This part carries both the stator and the rotor's bearings in a small fan motor. Measure from the end that faces the rotor.

- Two ball bearings, 4 x 9 x 4: one lies from 4 to 8, the other from 20.5 to 24.5. Their inner rings are preloaded toward each other with about 5 N, and blade thrust adds about 3 N on the far one. They must keep their radial play.
- Stator stack: bore 12.06, from 0 to 12, glued on; its reaction torque is 40 mN m.
- Plastic motor base: moulded round the outside from 19 to 24.5, and the only support.
- Rotor bush: 11 diameter, 0.5 away from the end; it must stop there if the hub is pushed.
- A 4 mm shaft and a 5.4 mm spring turn inside.

Temperatures reach about 100 °C. We need 500,000 a year.

The two bearings must share one axis, so a single turned piece holds both. Free-cutting C360 brass suits 500,000 turned parts a year and needs no plating.

A shoulder bored to 8 mm separates the seats. It touches only the outer rings, and its two faces take the preload and thrust. The seats are 9.02, so the bearings slide in with retaining compound and are not squeezed.

Outside, the tube is 12 mm where the stator sits, leaving a wall of 1.49 mm round the first bearing's seat. It steps up to 14 mm at 12, and that step sets the stack's height. Where the plastic grips, a groove 1.5 wide and 0.5 deep stops the tube from pulling out, and a knurl takes the torque, only about 6 N at that radius. The groove is round, so on smooth brass only the plastic's shrinkage would hold that torque, and its grip relaxes at 100 °C. The knurl is straight, 0.5 pitch and 0.2 deep, from 21.5 to 24.5, and measures 14 over its crests. From 12 to the groove the tube stays smooth, so that the mould can seal on it just below 19, where the plastic begins.

Chamfers of 0.3 lead in the bearings and the stator. The end face left between them still meets the 11 mm bush.

The part in CadQuery (millimetres):

```python
"""Bearing tube. Grooved and knurled where the plastic motor base grips it; the stator sits on its thin end.

The end that faces the rotor lies at z = 10.5, and z rises away from the rotor.
"""

import cadquery as cq

bearing_d, bearing_w, bearing_zs, bearing_play = 9, 4, (14.5, 31), 0.02  # ball bearing 684, slid in with retaining compound
tube_d = 14
tube_z = 10.5
tube_top = 35
tube_bore = 8
seat_d = 12
lock_d, lock_z, lock_w, lead_in = 13, 30.5, 1.5, 0.3
knurl_teeth, knurl_depth = 88, 0.2  # straight, 0.5 pitch, 14 over the crests
laminations = 24
lamination_t = 0.5
stack = laminations * lamination_t
stack_top = tube_z + stack

low, high, bore = bearing_zs[0] + bearing_w, bearing_zs[1], bearing_d + bearing_play
tube = (
    cq.Workplane("XZ")
    .polyline([(d / 2, z) for d, z in (
        (bore, tube_z), (seat_d, tube_z), (seat_d, stack_top), (tube_d, stack_top), (tube_d, lock_z), (lock_d, lock_z),
        (lock_d, lock_z + lock_w), (tube_d, lock_z + lock_w), (tube_d, tube_top), (bore, tube_top), (bore, high),
        (tube_bore, high), (tube_bore, low), (bore, low))])
    .close()
    .revolve(360, (0, 0), (0, 1))
)
tube = tube.faces("<Z").edges().chamfer(lead_in)
tube = tube.faces(">Z").edges(cq.selectors.RadiusNthSelector(0)).chamfer(lead_in)

# The knurl runs from the groove to the end; its cutters start within the groove and pass the end
knurl = (
    cq.Workplane("XY", origin=(0, 0, lock_z + lock_w / 2))
    .polarArray(tube_d / 2, 0, 360, knurl_teeth)
    .polygon(4, 2 * knurl_depth)
    .extrude(tube_top - lock_z)
)
tube = tube.cut(knurl)

result = tube
```
